Design the joint that keeps a pair of nipper blades together as one replaceable set, and on which they swing. Heights are from the plane where the blades meet.

- Upper blade: 9.0 mm hole, with a seat 12.2 mm across whose floor is at +3.49 mm. There the hole's edge has a 0.3 mm chamfer at 45 degrees. Its top face is at +4.5 mm. It must turn freely, by 11.2 degrees against the lower blade.
- Lower blade: 8.0 mm hole, countersunk at 90 degrees to 9.4 mm at its lower face, -4.5 mm. The joint stays fixed in this one.
- Nothing may stand beyond either face, as the set slides in a close slot.
- A 3.97 mm pin passes through the middle and must slide out by hand.
- The blades pull across the joint with up to 1,200 N, over a million times a year, in grease.
- 3,000 a year.

One end has to be hard enough to be a bearing and the other soft enough to be formed. 16MnCr5 gives both: the rivet is turned, case-hardened except for its tail, and ground.

The journal is 8.98 mm across, 0.02 mm under its hole. With about 3.2 mm of bearing length it carries 1,200 / (8.98 × 3.2) = 42 MPa. The shank is 8.02 mm, a press fit in the lower blade, and its tail is flared into the countersink over a mandrel, which keeps the 4 mm bore open for the pin. Through the hollow shank the shear is about 1,200 / 38 = 32 MPa.

The head is 12 mm wide and 0.9 mm thick, with 0.01 mm of play beneath it so that the upper blade stays free. A 0.3 mm radius relieves the corner under the head. Both ends lie 0.1 mm below the blade faces, clear of the slot.

The model, in build123d:

```python
"""Joint rivet."""

from build123d import *

PIVOT_D = 4
LEAD_IN = 0.3  # chamfer of seats and shaft ends
BLADE_T = 9
LAP_PLAY = 0.01  # each lap face lies this far from the middle plane
JOURNAL_D, SHANK_D = 9, 8  # holes in the upper and the lower blade
JOURNAL_PLAY, SHANK_PRESS = 0.02, 0.02  # off the journal, and onto the shank
HEAD_D = 12
HEAD_T = 0.9
HEAD_ROOT_R = 0.3  # under the head, inside the lead-in of the blade's hole
FLARE_D = 9.4  # countersink in the lower blade; the rivet is flared over a mandrel, which keeps its bore
SINK = 0.1  # both ends lie this far under the blades' faces
RIVET_TOP = BLADE_T / 2 - SINK


def rivet(tail):
    """The joint rivet, with the given points of its section from the shank to the bore."""
    journal, under_head = (JOURNAL_D - JOURNAL_PLAY) / 2, RIVET_TOP - HEAD_T
    with BuildPart(mode=Mode.PRIVATE) as part:
        with BuildSketch(Plane.XZ) as section:
            Polygon((PIVOT_D / 2, RIVET_TOP - LEAD_IN), (PIVOT_D / 2 + LEAD_IN, RIVET_TOP), (HEAD_D / 2 - LEAD_IN, RIVET_TOP), (HEAD_D / 2, RIVET_TOP - LEAD_IN),
                    (HEAD_D / 2, under_head), (journal, under_head), (journal, -LAP_PLAY), ((SHANK_D + SHANK_PRESS) / 2, -LAP_PLAY), *tail, align=None)
            fillet(section.vertices().sort_by_distance((journal, under_head))[0], HEAD_ROOT_R)
        revolve(axis=Axis.Z)
    return part.part


shank, flare = (SHANK_D + SHANK_PRESS) / 2, FLARE_D / 2 - SINK

result = rivet([(shank, flare - shank - RIVET_TOP), (flare, -RIVET_TOP), (PIVOT_D / 2, -RIVET_TOP)])
```
